A rotor with glued magnets needs a plate at each end. It closes off the magnets, gives their glass tape something to hold at the edge, and is where metal is removed to balance the rotor.

Datum is the end face of the rotor's sheets, z = 0, outward positive. The shaft's seat is 23.00 mm in diameter and begins at z = 0 with a shoulder up to 25 mm. The magnets reach out to 43 mm. The tape overlaps the plate by 1 mm. A ball bearing's face stands at z = 2.5: its inner ring turns with the shaft and ends at 27 mm, its outer ring stands still and begins at 35 mm.

The rotor runs at 3000 rpm, and the plate must not short the magnets' flux. Two go into each motor, so 6,000 a year.

A steel plate would lead the flux from magnet to magnet around the end of the rotor, so this one is brass. C360 also turns quickly from hollow bar, and one chucking does the whole piece.

It is a 43 mm disc, level with the magnets, so the tape runs on without a step. The bore is 22.96 mm, a 0.04 mm press fit that needs no key or screw, and a 0.3 chamfer at the inner face starts it on the shaft. The shoulder stops it at the sheets.

The hub is 2 mm thick out to 29 mm, which leaves 0.5 mm to the bearing. Beyond that the plate is only 1.2 mm, so it stays 1.3 mm away from the ring that stands still. The rim still gives the tape its 1 mm, and it lies at the largest radius, where the least metal has to go for balance.

The model, in build123d:

```python
"""Balancing plate. z = 0 is the face toward the stack."""

from build123d import *

ROTOR_D = 37
MAGNET_T = 3
PLATE_D, PLATE_T, PLATE_SEAT_D, PLATE_GRIP = ROTOR_D + 2 * MAGNET_T, 2, 23, 0.04
PLATE_HUB_D, PLATE_RIM_T = 29, 1.2  # the rim stands back from the bearing's outer ring
STEP_CHAMFER = 0.3


def turned(*points):
    """A ring or disc about z from its half section: (radius, z), or (radius, z, corner radius)."""
    with BuildPart() as ring:
        with BuildSketch(Plane.XZ) as section:
            with BuildLine():
                Polyline(*[p[:2] for p in points], close=True)
            make_face()
            for r, z, *corner in points:
                if corner:
                    fillet(section.vertices().sort_by_distance((r, z, 0))[0], corner[0])
        revolve(axis=Axis.Z)
    return ring.part


bore, hub, rim = (PLATE_SEAT_D - PLATE_GRIP) / 2, PLATE_HUB_D / 2, PLATE_D / 2

result = turned((bore + STEP_CHAMFER, 0), (rim, 0), (rim, PLATE_RIM_T), (hub, PLATE_RIM_T), (hub, PLATE_T), (bore, PLATE_T), (bore, STEP_CHAMFER))
```
